An electric cylinder's barrel must stand true to its ball screw. This piece holds the screw's bearings, joins them to the barrel, and carries the end buffer.

Heights are from the belt case's top face, on the screw's axis.
- Bearings: a pair, 62 mm outside diameter, standing up to 25.00 mm. The outer rings may be touched only outside 50 mm diameter and must be clamped.
- Case: four M8 screws come up at ±33, ±33 and reach 17 mm above the face.
- Barrel: its end is at 33.5 mm, on a 1.5 mm shim. First comes a 10 mm spigot of 81.97 mm, then an M85 × 2 thread. It must not unscrew.
- Buffer: polyurethane tube 70/56 mm, its foot at 30 mm.
- Loads: 31 kN down through the buffer, 35 kN up through the barrel.
- The motor's side is 56 mm from the axis.
- Needed: 120 a year.

Alignment decides this part. The 62 mm bearing seat and the 82 mm barrel seat are ground in one holding, so barrel and screw share an axis whatever the thread does.

The body is sawn from 90 mm square C45 bar, 60 mm long, and bored from both ends. A square leaves metal in its corners for the M8 threads and stays 11 mm clear of the motor. Where the M85 thread leaves 2.5 mm at the flats, the corners keep about 2,400 mm² in all: 35 kN / 2,400 = 15 MPa.

The bearing seat is 24.96 mm deep under a ledge with a 52 mm bore. The pair stands 0.04 mm higher, so the case screws clamp the outer rings. On the other side of that ledge, a 70.2 mm recess, 2 mm deep, centres the buffer on steel. An M4 set screw from the side locks the barrel.

CAD program (CadQuery, mm):

```python
"""Bearing housing."""

import cadquery as cq

FOOT_Z = 80
FOOT_T = 24
CASE_Z = FOOT_Z + FOOT_T
CASE_H = 78
CASE_TOP = CASE_Z + CASE_H
HOUSING_W, HOUSING_H, HOUSING_SOCKET, HOUSING_SCREW, HOUSING_TAP = 90, 60, 28, 33, 21
THRUST_D = 62
THRUST_W = 15
THRUST_LEDGE, THRUST_SEAT = 52, 6  # the lower bearing stands in the case and pilots the housing
THRUST_SHIM, THRUST_NIP = (THRUST_D - 0.1, 50, 1), 0.04  # DIN 988 50x62, picked so that the housing screws clamp the outer rings
THRUST_Z = CASE_TOP - THRUST_SEAT + THRUST_SHIM[2]
THRUST_TOP = THRUST_Z + 2 * THRUST_W
BUFFER_D = 70
BUFFER_Z = THRUST_TOP + 5  # in a recess on the housing's ledge
BARREL_THREAD = (85, 2)
PILOT_D = 82
PILOT_SEAT = 9
LOCK_Z = 9
PITCH = {4: 0.7, 5: 0.8, 6: 1, 8: 1.25, 10: 1.5, 12: 1.75, 16: 2}


def turned(profile):
    """A turned piece from its half section, as (diameter, z) from axis to axis."""
    return (
        cq.Workplane("XZ")
        .polyline([(d / 2, z) for d, z in profile])
        .close()
        .revolve(360, (0, 0, 0), (0, 1, 0))
    )


def minor(size):
    """The bore for an inside thread."""
    return round(size[0] - 1.082 * size[1], 2)


def tapped(d, depth):
    """A blind tapped hole, down from z = 0: the thread, then the tap drill's run and point."""
    core, floor = d - PITCH[d], depth + 3 * PITCH[d]
    return turned([(0, -floor - 0.3 * core), (core, -floor), (core, -depth), (d, -depth), (d, 0), (0, 0)])


HOUSING_SCREWS = [(x, y) for x in (-HOUSING_SCREW, HOUSING_SCREW) for y in (-HOUSING_SCREW, HOUSING_SCREW)]
LEDGE_Z, FLOOR_Z, SOCKET_FLOOR = THRUST_TOP - CASE_TOP - THRUST_NIP, BUFFER_Z - CASE_TOP, HOUSING_H - HOUSING_SOCKET
HOUSING_SEAT = [(THRUST_D + 2, 0), (THRUST_D, 1), (THRUST_D, LEDGE_Z), (THRUST_LEDGE, LEDGE_Z), (THRUST_LEDGE, FLOOR_Z)]
HOUSING_ROOM = [(BUFFER_D + 0.2, FLOOR_Z), (BUFFER_D + 0.2, SOCKET_FLOOR)]
HOUSING_THREAD_Z, PILOT_MOUTH = SOCKET_FLOOR + PILOT_SEAT, minor(BARREL_THREAD)  # the seat's lead-in starts from the thread's core
HOUSING_PILOT = [(PILOT_D, SOCKET_FLOOR), (PILOT_D, HOUSING_THREAD_Z - 1), (PILOT_MOUTH, HOUSING_THREAD_Z)]
HOUSING_BORE = HOUSING_SEAT + HOUSING_ROOM + HOUSING_PILOT + [(BARREL_THREAD[0], HOUSING_THREAD_Z), (BARREL_THREAD[0], HOUSING_H - 0.5), (BARREL_THREAD[0] + 1, HOUSING_H)]

housing = (
    cq.Workplane("XY")
    .box(HOUSING_W, HOUSING_W, HOUSING_H, centered=(True, True, False))
    .edges("|Z")
    .fillet(2)
    .cut(turned([(0, 0)] + HOUSING_BORE + [(0, HOUSING_H)]))
)

screw_hole = tapped(8, HOUSING_TAP).rotate((0, 0, 0), (1, 0, 0), 180)
for x, y in HOUSING_SCREWS:
    housing = housing.cut(screw_hole.translate((x, y, 0)))

lock_hole = (
    cq.Workplane("YZ", origin=(-HOUSING_W / 2, 0, HOUSING_H - LOCK_Z))
    .circle(2)
    .extrude(10, both=True)
)
housing = housing.cut(lock_hole)

result = housing
```
